This part covers the brake and encoder rings of a robot joint and carries the electronics above them; 9,000 a year, inside a 110.8 mm bore. On the joint axis, wires rise from a turning tube of 18 mm bore; four M3 posts and two 3 mm dowels stand on a 93 mm circle, the posts from 45° and the dowels at 75° and 255°. A brake solenoid sits 28 mm out at 180°, with a 9 mm nose and M3 screws 11.5 mm either side, and its pin takes a 92 N sideways blow. An encoder head at 120°, on M2.5 screws 30 mm out and 7 mm either side with 2 mm pegs 4.5 mm beyond, must look down at rings out to 23 mm radius, two wire pairs come up at 0° and the motor's 5 mm lead 36.5 mm out at 235°, and a power stage 6 mm above needs cooling.

All the features are outlines and holes in one plane, so I stamp it from 3 mm 6061 sheet. The eight holes for the dowels, the pegs and the solenoid's and encoder head's screws start narrower than the sheet is thick, which breaks punches, so they are drilled and then reamed or tapped. Aluminium spreads the power stage's heat, which arrives through a soft pad. At 107.6 mm across, the plate clears the bore by 1.6 mm all round. The dowel holes are reamed 0.03 mm over size, because the encoder head's place depends on them. The 9 mm hole backs the solenoid's nose: 92 N over 9 x 3 mm is 3.4 MPa. A 4.5 mm slot runs from the centre hole to 23 mm radius for the sensors. The motor lead's hole opens to the rim through a 5.2 mm slot, so the lead is laid in with its plug already on. The notch at 0° is a dovetail, so that a rubber grip pressed into it cannot slip out sideways.

The part in build123d (millimetres):

```python
"""Large support plate. Covers brake and code rings, carries solenoid, reading head and lead grips, and takes the bridge's heat."""

import math
from build123d import *

SHOULDER_OFFSET = 140.5
WRIST_OFFSET = 102.5
ROTOR_SHIM = 0.2
BRAKE_SHIM = 0.4
LINING, LINING_FRICTION = 0.5, 0.4  # on both faces of a brake star, each with its film of glue
CODE_RING, CODE_GAP = 1, 0.5  # an encoder ring's thickness, and the air between it and its sensor
DOVETAIL = 55  # flank angle of the notch that a port grip is pressed into
SEAM_GAP = 0.5  # between a housing and the neck that turns against it
CORD_GROOVE = (0.9, 1.9, 1.2)
SEAL_NOSE = (2, 4)  # the O-ring rides on a nose, so much inside the flange's pilot and so long, and passes the neck's screw holes untouched
BOARD = 1.6
BEND = 3.4  # a lead's bend radius in diameters
CLEAR = {2: 2.4, 2.5: 2.9, 3: 3.4, 4: 4.5, 5: 5.5, 6: 6.6, 8: 9}


class Sizes:
    """A list of named sizes."""

    def __init__(self, **sizes):
        vars(self).update(sizes)


def polar(r, angle, z=0):
    return (r * math.cos(math.radians(angle)), r * math.sin(math.radians(angle)), z)


def bolt_circle(r, count, start=0, z=0):
    return [polar(r, start + 360 * k / count, z) for k in range(count)]


LARGE_POWER = Sizes(sold="2-pole power connector, 7.2 mm pitch, 45 A", poles=2, pitch=7.2, pin=2.8, wide=15.7, high=8.2, deep=10, grip=5, grams=3)
LARGE_MOTOR = Sizes(sold="3-pole motor connector, 3.5 mm pitch, 30 A", poles=3, pitch=3.5, pin=1.8, wide=12, high=6, deep=9, grip=4, grams=1.5)
SMALL_POWER = Sizes(sold="2-pole power connector, 3 mm pitch, 12 A", poles=2, pitch=3, pin=1.3, wide=7, high=4.6, deep=6, grip=3, grams=0.5)
SMALL_MOTOR = Sizes(sold="3-pole motor connector, 3 mm pitch, 12 A", poles=3, pitch=3, pin=1.3, wide=10, high=4.6, deep=6, grip=3, grams=0.7)
CAN_PLUG = Sizes(sold="3-pole locking signal connector JST GH, 1.25 mm pitch, 1 A", poles=3, pitch=1.25, wide=7, high=4.25, deep=4.05, grip=2.5, grams=0.2)
BRAKE_PLUG, TOOL_PLUG, ENCODER_PLUG = (
    Sizes(sold=f"{n}-pole signal connector JST SH, 1 mm pitch, 1 A", poles=n, pitch=1, wide=n + 2, high=2.9, deep=4.25, grip=2, grams=0.1) for n in (2, 4, 6))
LARGE = Sizes(
    name="Large", joints=(1, 2, 3), rated=137, peak=207, speed=223, pitch=SHOULDER_OFFSET,
    r=59, step=1, mouth=-65.5, port_r=56.5, blend=4.5, band=9, band_r=57, lip=(57, 3.5),
    wave=(-62.5, -57, -38, -28, -36.5, -52, -58),  # height of the barrel's step, every 30 degrees from the port
    slant_z=44.2, slant=14, top=80, cap_r=(59.6, 58), cap_edge=5, cap_relief=1.2, bead=(60.8, 3), cap_wall=2.5,
    post_r=46.5, posts=4, post_start=45, post_m=3, cap_screw=8, cap_seat=77.7, cap_well=3.4,
    mark_at=62.9, mark_screw=(3, 5),
    neck_r=54.5, spigot_r=50, lap=1.5, seam_m=4, seam_screw=12, seam_n=16, seam_at=4, seam_torque=3,
    bore_r=55.4, room_r=52, window=4, cup_room=44,
    nut_r=52, nut_pitch=1, nut=6.5, relief=2, spanner=(48.5, 3, 2.5),
    cross=(35, 50, 13), roller=(42.1, 4.9), out_seal=(40, 45, 4), disc=(39.5, 3.2), nip=0.04, dish=(35, -63), shim_r=40,
    gear=32, teeth_r=40.6, spline_r=55, spline=14, cup=23.8, spline_pcr=50, spline_n=12, spline_start=0, spline_m=5, spline_screw=30,
    boss=(13, 26.5, 7), boss_pcr=20, boss_n=8, boss_m=8, boss_screw=20, washer=1.5,
    wave_web=7, wave_pcr=16.2, wave_n=6, wave_m=3, wave_screw=12, gear_dowel=(4, 30, 7), gear_dowel_at=105, tie_screw=8, ties_at=(195, 345),
    plate=3, case_flange=4, sleeve_r=45.5, lobe_r=3.6, in_seal=(20, 23.5, 4), front=(20, 26, 7), rear=(15, 21, 7), hub_wall=3, coaxial=0.025,
    stator_r=42.5, gap_r=31.5, rotor_bore=25.5, stack=23, winding=5.5, rim=2.2, shaft_bore=12,
    tube=(9, 10), tube_seat=10, tube_seal=(10, 13, 4), tail=(10, 13.5, 4), tail_lip=0.8, output_code=(10, 15.5), motor_code=(17.5, 23),
    hub_r=17.5, hub_flat=16.7, hub_flange=(23, 1.5), clip=(16.5, 1.5, 3.3), clip_gap=0.65, thrust=(24, 1), star=(23.5, 29.5, 2), star_arm=(9, 4.5),
    brake_spring=Sizes(bore=17.75, wide=5.75, strip=0.5, free=1.5, fitted=0.85, newtons=159), brake_shim_r=22.5,  # 147 to 160 N from 0.8 to 1.1
    preload_spring=Sizes(bore=19.4, wide=1.45, strip=0.5, turns=3, waves=4, free=2.9, fitted=2, newtons=178),
    pin_at=28, pin_r=2.5, pull=(1, 1.2), solenoid=(7.5, 15), nose_r=4.5, ears=(11.5, 1.5), ear_screw=5,
    support=3, plate_dowel=(3, 8), board_r=53, standoff=6, stud=8, reader=(43, 22, 30, 7), reader_m=2.5, bridge=(20, -26), gap_pad=(18, 26, 5.5),
    power=LARGE_POWER, motor=LARGE_MOTOR, power_d=5, can_d=2.5, motor_d=5, lead_r=37, lead_at=234, plug_way=(36.5, 9, 7), gallery=49.5, board_hole=12)
SMALL = Sizes(
    name="Small", joints=(4, 5, 6), rated=24, peak=34, speed=237, pitch=WRIST_OFFSET,
    r=38.5, step=0.7, mouth=-47.5, port_r=36.5, blend=5, band=7.5, band_r=37, lip=None,
    wave=(-44.5, -39.5, -30, -31, -38, -43.5, -44.5),
    slant_z=29.2, slant=15, top=55, cap_r=(38.7, 36.5), cap_edge=2, cap_relief=1.8, bead=(40, 3), cap_wall=2,
    post_r=30.5, posts=3, post_start=60, post_m=2.5, cap_screw=5, cap_seat=52.6, cap_well=2.8,
    mark_at=42.5, mark_screw=(2.5, 5),
    neck_r=35, spigot_r=32, lap=1, seam_m=3, seam_screw=10, seam_n=8, seam_at=3.2, seam_torque=1.3,
    bore_r=35, room_r=32.5, window=5, cup_room=27.5,
    nut_r=34, nut_pitch=0.75, nut=5.5, relief=1.5, spanner=(31, 2.5, 2.5),
    cross=(20, 32.5, 10), roller=(26, 3.8), out_seal=(24, 28, 3), disc=(24, 2.1), nip=0.015, dish=(19, -46), shim_r=24,
    gear=17, teeth_r=21.6, spline_r=34, spline=6.5, cup=21.4, spline_pcr=30.5, spline_n=12, spline_start=15, spline_m=3, spline_screw=18,
    boss=(7.5, 16.5, 3.5), boss_pcr=12, boss_n=6, boss_m=5, boss_screw=12, washer=1.2,
    wave_web=3.5, wave_pcr=10.25, wave_n=4, wave_m=2, wave_screw=6, gear_dowel=(2.5, 18, 5), gear_dowel_at=210, tie_screw=6, ties_at=(120, 330),
    plate=2.5, case_flange=3, sleeve_r=27.5, lobe_r=2.8, in_seal=(12.5, 15, 3), front=(12.5, 16, 4), rear=(8.5, 13, 5), hub_wall=1.9, coaxial=0.02,
    stator_r=25, gap_r=17.5, rotor_bore=13, stack=14, winding=4, rim=1.6, shaft_bore=6.6,
    tube=(5, 6), tube_seat=7, tube_seal=(6, 8, 3), tail=(6, 9, 4), tail_lip=0, output_code=(6, 10), motor_code=(11.5, 15.5),
    hub_r=11, hub_flat=10.3, hub_flange=(15.5, 1), clip=(10.5, 1, 2.4), clip_gap=0.55, thrust=(16.7, 0.6), star=(15.5, 20, 1.5), star_arm=(6, 3),
    brake_spring=Sizes(bore=11.2, wide=5.3, strip=0.3, free=1, fitted=0.55, newtons=46), brake_shim_r=15,  # 38 to 47 N from 0.5 to 0.8
    preload_spring=Sizes(bore=11.4, wide=1.45, strip=0.35, turns=2, waves=3, free=2.1, fitted=1.2, newtons=62),
    pin_at=19, pin_r=1.75, pull=(0.8, 0.8), solenoid=(5, 9.5), nose_r=3, ears=(8, 1.2), ear_screw=4,
    support=2, plate_dowel=(2.5, 6), board_r=33.5, standoff=5, stud=6, reader=(28, 13, 18, 4), reader_m=2, bridge=(14.5, -15), gap_pad=(11, 15, 4.5),
    power=SMALL_POWER, motor=SMALL_MOTOR, power_d=3, can_d=2, motor_d=2.5, lead_r=22, lead_at=240, plug_way=(22, 7.8, 5.2), gallery=31, board_hole=7)
SOLENOID_AT = 180
READER_AT = 120
PLATE_DOWEL_AT = 30
SIGNAL_D = 1.5
SENSOR_SLOT = 4.5
READER_PEG = (2, 1.5, 4.5)
TUBE_COLLAR = (1.5, 0.8)
GUIDE = Sizes(r=23.3, at=235, wall=1.1, play=0.1, slit=2.2, foot=2, flange=(1.2, 1), ribs=(1.2, 8), end_play=0.3, draft=0.5)
for s in (LARGE, SMALL):  # the stack of a module, as heights on its axis
    s.shoulder = s.mouth - s.band
    s.port = s.pitch + s.shoulder
    s.neck_top = s.mouth - SEAM_GAP + s.lap  # the neck runs on under the housing's rim, so that its screws stand 1.5 diameters from its end
    s.stop_z = s.shoulder + s.seam_at - s.seam_m / 2 - 1.2  # where the flange's pilot stops in the neck
    s.seal_r, s.flange_z = s.spigot_r - SEAL_NOSE[0], s.stop_z - SEAL_NOSE[1]
    s.throat_r, s.throat_z = s.seal_r - 1, s.flange_z - 2.5  # a neck's cored throat runs straight past the O-ring's bore
    s.thread_z = s.mouth + 0.2 + s.lap
    s.groove_z = (s.flange_z + CORD_GROOVE[0], s.flange_z + sum(CORD_GROOVE[:2]))
    s.cross_z = s.mouth + s.nut
    s.disc_z = s.cross_z + s.cross[2]
    s.seat_z = s.disc_z - s.nip
    s.cup_z = s.disc_z + s.disc[1]
    s.spline_z = s.cup_z + s.cup
    s.plate_z = s.spline_z + s.spline
    s.case_z = s.plate_z + s.plate
    s.shaft_z = s.spline_z + s.wave_web
    s.front_z = s.plate_z + s.in_seal[2] + 0.5
    s.stack_z = s.front_z + s.front[2] + 1.5
    s.stack_top = s.stack_z + s.stack
    s.floor_z = s.stack_top + s.winding + 1.5
    s.rear_z = s.stack_top + 0.3 + ROTOR_SHIM
    s.hub_z = s.rear_z + s.rear[2]
    s.wall_z = s.hub_z + s.preload_spring.fitted + 1.2
    s.clip_z = s.wall_z + s.clip_gap
    s.thrust_z = s.clip_z + s.clip[1] + BRAKE_SHIM + s.brake_spring.fitted
    s.star_z = s.thrust_z + s.thrust[1] + LINING
    s.code_z = s.star_z + s.star[2] + LINING + s.hub_flange[1]
    s.tail_z = s.code_z - TUBE_COLLAR[1] - s.tail[2]
    s.shaft_end = s.tail_z - s.tail_lip - 0.5  # the tail bearing stops in the brake hub, on a step or a lip
    s.pilot_top = s.cup_z + s.boss[2] - 1
    s.tube_z = s.pilot_top - s.tube_seat
    s.way_z = s.dish[1] + 2  # where the harness leaves the output flange
    s.support_z = s.code_z + CODE_RING + CODE_GAP
    s.deck_z = s.support_z + s.support
    s.board_z = s.deck_z + s.standoff
    s.board_top = s.board_z + BOARD
    s.post = s.cap_seat - 2 - s.board_top
    s.stroke = s.star[2] + 0.5
    s.rotor_shim, s.brake_shim = (s.rear[0], s.rear[0] + 1.25, ROTOR_SHIM), (s.hub_r, s.brake_shim_r, BRAKE_SHIM)
    s.way_at = GUIDE.at if s is SMALL else s.lead_at  # where the motor's lead leaves its case
    s.lining = (s.hub_r + 0.1, s.hub_flange[0], LINING)
    s.slip = round(LINING_FRICTION * s.brake_spring.newtons * sum(s.lining[:2]) / 1000, 2)  # N m, on both linings
    # Each lead: connector, diameter, where it rises through the board, the way it heads, its run to the plug.
    s.leads = {
        "centre power": (s.power, s.power_d, (0, 0.55 * s.power_d), 90, BEND * s.power_d),
        "port power": (s.power, s.power_d, (s.gallery, s.power_d + 1), 180, BEND * s.power_d),
        "centre CAN": (CAN_PLUG, s.can_d, (-1, -s.can_d), 230, s.board_hole),
        "port CAN": (CAN_PLUG, s.can_d, (s.gallery, -s.power_d - 1), 180, s.board_hole),
        "motor": (s.motor, s.motor_d, polar(s.lead_r, s.lead_at)[:2], 0, BEND * s.motor_d),
        "encoder": (ENCODER_PLUG, SIGNAL_D, polar(s.reader[0] - 2, READER_AT)[:2], 23, 5.5),
        "brake": (BRAKE_PLUG, SIGNAL_D, (-s.pin_at, 2 * s.solenoid[0] + 0.5), 0, s.solenoid[0] + 0.5)}
KEY_PLAY = 0.03


def post_holes(s, z=0):
    return bolt_circle(s.post_r, s.posts, s.post_start, z)


def reader_holes(s, z=0, beyond=0):
    return [tuple(Vector(s.reader[2] + beyond, side * s.reader[3], z).rotate(Axis.Z, READER_AT)) for side in (-1, 1)]


def ear_holes(s, z=0):
    return [tuple(Vector(s.pin_at, side * s.ears[0], z).rotate(Axis.Z, SOLENOID_AT)) for side in (-1, 1)]


def plate_dowel_holes(s, z=0):
    return bolt_circle(s.post_r, 2, s.post_start + PLATE_DOWEL_AT, z)


def lead_at_plate(s, name):
    """Where a lead, already in its bend, passes the support plate."""
    kind, _, rise, heading, run = s.leads[name]
    up = max(0, s.deck_z - 1 - (s.board_top + kind.high / 2 - run))
    return Vector(*rise) + polar(run - math.sqrt(run ** 2 - up ** 2), heading)


def motor_way(s, z=0):
    """Where the motor's lead passes the support plate; x points outward."""
    return Pos(0, 0, z) * Pos(polar(GUIDE.r, GUIDE.at) if s is SMALL else lead_at_plate(s, "motor")) * Rot(0, 0, s.way_at)


def centre_opening(s, more=0, reach=None):
    """The support plate's middle hole, with the slot for the sensors."""
    with BuildSketch() as opening:
        Circle(s.tube[0] + more)
        with Locations(Rot(0, 0, READER_AT)):
            RectangleRounded(reach or s.motor_code[1], SENSOR_SLOT, 0.8, align=(Align.MIN, Align.CENTER))
    return opening.sketch


def harness_notch(s, more=0):
    """The dovetail in the support plate's rim that the port's leads come up through."""
    with BuildSketch() as notch:
        with Locations(Pos(s.sleeve_r - more, 0) * Rot(0, 0, -90)):
            Trapezoid(4 * s.power_d + 8 + 2 * more / math.tan(math.radians(DOVETAIL / 2)), s.board_r - s.sleeve_r + 4 + more, DOVETAIL,
                      align=(Align.CENTER, Align.MIN))
        fillet(notch.vertices(), 1.5 + more)
    return notch.sketch


s = LARGE

with BuildPart() as plate:
    with BuildSketch() as outline:
        Circle(s.board_r + 0.8)
        add(harness_notch(s), mode=Mode.SUBTRACT)
        with Locations(motor_way(s)):  # the motor's lead is laid in from the rim
            Circle(s.motor_d / 2 + 1.25, mode=Mode.SUBTRACT)
            Rectangle(s.board_r, s.motor_d + 0.2, align=(Align.MIN, Align.CENTER), mode=Mode.SUBTRACT)
        fillet(outline.vertices().filter_by(lambda v: math.hypot(v.X, v.Y) > s.board_r), 1.5)
        add(centre_opening(s), mode=Mode.SUBTRACT)
        for spots, d in ((post_holes(s), CLEAR[s.post_m]), (plate_dowel_holes(s), s.plate_dowel[0] + KEY_PLAY),
                         ([polar(s.pin_at, SOLENOID_AT)], 2 * s.nose_r), (ear_holes(s), s.post_m),
                         (reader_holes(s), s.reader_m), (reader_holes(s, 0, READER_PEG[2]), READER_PEG[0])):
            with Locations(*spots):
                Circle(d / 2, mode=Mode.SUBTRACT)
    extrude(amount=s.support)

result = plate.part
```
